Upright posts hold two perforated duct panels inside an incubator's stainless liner, one post at the front and one at the rear edge of each panel, and one design must serve all four corners (1,600 a year). Measured from the line where the panel's back face meets the liner's end wall, at the panel's mid-height, the panel has holes for 4.2 mm screws 16 mm along it at heights of 0 and ±660 mm, and keyholes whose nearest edge is 25.5 mm along it, through which rivet heads pass; the liner's side wall is 34.5 mm behind the panel, and at the front, screw tips come through the end wall 16 mm behind the panel, the nearest at heights of ±720 mm. Loaded shelves and the panel's own weight put up to 700 N downward on one panel, which a single post must be able to take, in condensation at up to 50 °C.

The post is a plain angle, laser-cut and folded from 1.2 mm stainless 304. One leg is welded flat to the end wall and the other lies behind the duct panel, which can then be unscrewed from inside the chamber. It is passivated after welding.

The panel's leg is 24 mm wide. The nearest keyhole begins at 25.5 mm, so the rivet heads pass 1.5 mm clear of it. The welded leg is 19 mm.

A length of 1,400 mm ends 20 mm short of the centres of the nearest screws that come through the front wall.

Three 3.2 mm holes take the 4.2 mm tapping screws. If one post carries everything, each screw bears 700 / 3 = 233 N, and 233 / (4.2 × 1.2) = 46 MPa on the edge of its hole, which is low for this steel.

The holes lie symmetrically about the middle, so the same post, turned end for end, fits every corner.

CAD program (build123d, mm):

```python
"""Duct post."""

from build123d import *

UP = (0, 0, 1)
BACK = (0, 1, 0)
LEFT = (-1, 0, 0)
RIGHT = (1, 0, 0)
CUT, HANDS = Mode.SUBTRACT, (-1, 1)
PILOT = 3.2
SKIN = 1.2
LINER_T = 1
LINER_Y = (20, 687)
BACK_WALL = LINER_Y[1] - LINER_T
MID_Y = (LINER_Y[0] + BACK_WALL) / 2
ROOM_X, ROOM_Z = 393.5, (201, 1725)  # 787 x 1524 clear
MID_Z = sum(ROOM_Z) / 2
DUCT_X = ROOM_X + LINER_T
POST_L, POST_LEG = 1400, 24


def seats(out, points):
    """Places whose z axis points out of the work, as a screw's does."""
    return [Plane(p, x_dir=BACK if out[0] else RIGHT, z_dir=out).location for p in points]


WALLS = [Pos(0, MID_Y) * Rot(0, 0, angle) for angle in (180, 0)]  # the left wall's axes are turned round
POSTS = [Pos(s * DUCT_X, y, MID_Z) * Rot(180 * (y > MID_Y), 180 * (s < 0), 0) for s in HANDS for y in (LINER_Y[0], BACK_WALL)]
DUCT_HOLES = [(s * 317, MID_Z + z) for s in HANDS for z in (-660, 0, 660)]
DUCT_SCREWS = [wall * p for wall in WALLS for p in seats(LEFT, [(ROOM_X, *at) for at in DUCT_HOLES])]


def about(size, middle=0):
    return middle - size / 2, middle + size / 2


def holes(places, d, reach=10, within=Location()):
    with Locations(*[within.inverse() * p for p in places]):
        Cylinder(d / 2, 2 * reach, mode=CUT)


def fold(axis, span, corners, t, radius=None):
    """Bent sheet along an axis, through its outer corners; the inner radius is one thickness unless given."""
    plane = {"X": Plane.YZ.offset(span[0]), "Y": Plane.XZ.offset(-span[1]), "Z": Plane.XY.offset(span[0])}[axis]
    a, b, c = map(Vector, corners[:3])
    outer = [Vector(p) for p in (corners if (b - a).cross(c - b).Z > 0 else corners[::-1])]
    left = [Vector(UP).cross(q - p).normalized() for p, q in zip(outer, outer[1:])]
    inner = [p + (m + n) * t / (1 + m.dot(n)) for p, m, n in zip(outer, left[:1] + left, left + left[-1:])]
    with BuildSketch(plane) as section:
        Polygon(*outer, *inner[::-1], align=None)
        for points, r in (outer, (radius or t) + t), (inner, radius or t):
            fillet([section.vertices().sort_by_distance(p)[0] for p in points[1:-1]], r)
    extrude(section.sketch, span[1] - span[0], dir=plane.z_dir)


with BuildPart() as p:
    fold("Z", about(POST_L), [(POST_LEG - 5, 0), (0, 0), (0, POST_LEG)], SKIN)
    holes(DUCT_SCREWS, PILOT, within=POSTS[2])

result = p.part
```
